Air filters are sealed into steel boxes with liquid polyurethane, poured into the gap round the filter's frame. Something must form the floor of that gap until the resin has set, and it stays inside for good.

- Box inside: 351.6 x 293.6 mm, with corners that are square or have a radius of 1.2 mm.
- Frame outside: 341.6 x 283.6 mm, centred in the box, its wall 3 mm thick. A jig presses it down on this part by 1 mm.
- In two places a flat, firm support lies below, which stops 1.5 mm short of the box's walls, so resin could run past it. In the third, levelled carbon pellets lie below, and a foam kerb 6 mm wide, with the frame's outline, stands above in place of the frame.
- The resin stands up to 187 mm high, about 2 kPa at the bottom.
- Air passes through the middle; cover as little of it as possible.
- Must not soak up resin or shed particles.
- Three places in each product: 1,800 a year.

Resin will find any gap, so the dam must be slightly too large for its box. It is a ring of closed-cell EPDM foam, 352.6 x 294.6 mm outside: 0.5 mm tight on every side. That bridges the slot round the support below. Open-cell foam would soak up the resin.

The band is 12 mm wide. The gap takes 5 mm of it and the frame's wall 3 mm; the rest lets the frame sit a little off centre and still land on foam. The window of 328.6 x 270.6 mm hides only about 3.5 mm of the filter at each edge.

At 3 mm thick, the foam can be pressed down by the 1 mm the jig gives and still keep two thirds of its height, which closes the joint under the frame against 2 kPa.

It is die cut from sheet in one piece, so there is no butt joint to leak. One steel-rule die serves all three places.

The model, in FreeCAD:

```python
"""Potting dam."""

import FreeCAD as App
import Part
from FreeCAD import Vector

FILTER_L = 354
FILTER_W = 296
CASE_T = 1.2
CASE_ROOM = (FILTER_L - 2 * CASE_T, FILTER_W - 2 * CASE_T)
DAM_W = 12
DAM_T = 3
DAM_TIGHT = 0.5
DAM_WINDOW = [size + 2 * (DAM_TIGHT - DAM_W) for size in CASE_ROOM]


def pad(length, width, t, r=3):
    piece = Part.makeBox(length, width, t, Vector(-length / 2, -width / 2, 0))
    corners = [e for e in piece.Edges if e.BoundBox.ZLength > t / 2]
    return piece.makeFillet(r, corners)


dam = pad(*(size + 2 * DAM_TIGHT for size in CASE_ROOM), DAM_T, 1)
dam = dam.cut(pad(*DAM_WINDOW, DAM_T))

result = dam
Part.show(result)
```
